A robot's waist must turn a little over a full circle and then meet a firm stop, so a loose piece in the base is pushed along by the turret; 400 a year, in greasy dust. It runs in a pocket 44 mm wide and 36 mm deep, centred 213 mm from the waist axis, with rubber blocks 40 mm wide and 36 mm high whose faces stand 61 mm to either side of the pocket's middle. Heights count from the pocket's floor: the turret's dog, 26 mm radially and 46 mm along its path, hangs from 51 down to 39 mm and should stop about 8 mm past the pocket's middle, pushing with 14 kN at the drive's peak and an estimated 36 kN in the hardest blow that the blocks can take.

The piece needs a foot that fills the pocket and a narrower nose that the dog can catch. Half the dog, half the nose and the 8 mm of overrun must equal the travel. With a 20 mm nose that is 23 + 10 + 8 = 41 mm, which leaves 2 × (61 − 41) = 40 mm for the foot.

The foot is 43 mm wide, for 1 mm of play, and 36 mm high, so it meets the whole face of the block and passes 3 mm under the dog. The nose rises to 50 mm, 1 mm below the turret, which keeps the piece from climbing out when it is pushed above the block's middle.

The nose is 28 × 20 mm. A 36 kN blow, 8.5 mm above its root, bends it with 36,000 × 8.5 / 1,867 = 164 MPa, so S355 holds. It is milled from a squared block, and zinc plating keeps rust from jamming it.

CAD program (FreeCAD, mm):

```python
"""Stop slider. The turret's dog pushes it along its pocket on to a buffer, so the waist stops just past half a turn either way. The skirt keeps it in."""

import FreeCAD as App
import Part
from FreeCAD import Vector

WAIST_BUFFER = (40, 36, 50)

DOG = (26, 46, 12)
STOP_POCKET = (115, 151)
STOP_POCKET_WIDTH = 44
SLIDER_FOOT = 40
SLIDER_NOSE = 20
SLIDER_PLAY = 1
SKIRT_BOTTOM = 166


def block(x0, x1, y0, y1, z0, z1):
    return Part.makeBox(x1 - x0, y1 - y0, z1 - z0, Vector(x0, y0, z0))


SLIDER_HALF, SLIDER_HEIGHT = (STOP_POCKET_WIDTH - SLIDER_PLAY) / 2, SKIRT_BOTTOM - SLIDER_PLAY - STOP_POCKET[0]
NOSE_HALF = DOG[0] / 2 + 1

foot = block(-SLIDER_HALF, SLIDER_HALF, -SLIDER_FOOT / 2, SLIDER_FOOT / 2, 0, WAIST_BUFFER[1])
nose = block(-NOSE_HALF, NOSE_HALF, -SLIDER_NOSE / 2, SLIDER_NOSE / 2, WAIST_BUFFER[1], SLIDER_HEIGHT)

result = foot.fuse(nose).removeSplitter()
Part.show(result)
```
